Pairs of track wheels turn together on a common shaft, which runs in a hub between them. Design that shaft. All positions are from the hub's middle and apply to both sides.
- Bearings 6204 (bore 20 mm), from 17 to 31 mm. The hub's bore between them is 28 mm.
- Wheels: bore 20.05 mm, from 31 to 51 mm, pressed against the bearings' inner rings. The wheels must come off with ordinary tools.
- Closed caps leave room out to 64 mm.
- Load: up to 11 kN on the pair at full bump, centred on treads at 50.5 mm. A stone can put all of it on one wheel.
- Each robot has ten, so 2,000 a year. Wet and muddy outside the caps.

The worst case is a stone under one wheel. From the tread to the bearing's middle the lever is 50.5 − 24 = 26.5 mm, so 11 kN bends the 20 mm seat with 292 N·m. That is 371 MPa, at which mild steel would yield, so I use 42CrMo4.

A 25 mm collar, 34 mm long, keeps the inner rings apart and clears the hub's bore by 1.5 mm. Outside it the shaft is 20 mm for bearing and wheel. An M16 × 1.5 thread follows, and its nut clamps wheel, ring and collar into one stack, so no key or circlip is needed. It must be a thin lock nut, 8 mm high: a full one of 14.8 mm would reach 65.8 mm and strike the cap.

The thread starts behind a 3 mm relief, which lets the nut seat fully. The ends stop at 62 mm, 2 mm short of the caps. It is all round and symmetrical, so it is turned and can't be fitted the wrong way.

The corners where the collar meets the bearing seats, at 17 mm, are rounded. With the stone under one wheel the shaft still carries 249 N·m there, or 317 MPa, and as it turns a crack could start in a sharp corner. Each has a radius of 0.8 mm, which the bearing's own 1 mm corner clears.

The part in CadQuery (millimetres):

```python
"""Axle."""

import cadquery as cq

NUT_Z = 51
HUB_HALF = 31

collar = 25
shoulder = HUB_HALF - 14
d = 20
thread = 16
corner = 0.8  # radius beside the collar; the bearing's own corner is 1

half = (
    cq.Workplane("XZ")
    .moveTo(0, 0)
    .lineTo(collar / 2, 0)
    .lineTo(collar / 2, shoulder)
    .lineTo(d / 2 + corner, shoulder)
    .tangentArcPoint((d / 2, shoulder + corner), relative=False)
    .lineTo(d / 2, NUT_Z - 3 - 0.5)
    .lineTo(d / 2 - 0.5, NUT_Z - 3)
    .lineTo((thread - 2.4) / 2, NUT_Z - 3)
    .lineTo((thread - 2.4) / 2, NUT_Z)
    .lineTo(thread / 2, NUT_Z)
    .lineTo(thread / 2, NUT_Z + 11 - 1)
    .lineTo(thread / 2 - 1, NUT_Z + 11)
    .lineTo(0, NUT_Z + 11)
    .close()
    .revolve(360, (0, 0, 0), (0, 1, 0))
)
shaft = half.union(half.mirror("XY"))

result = shaft
```
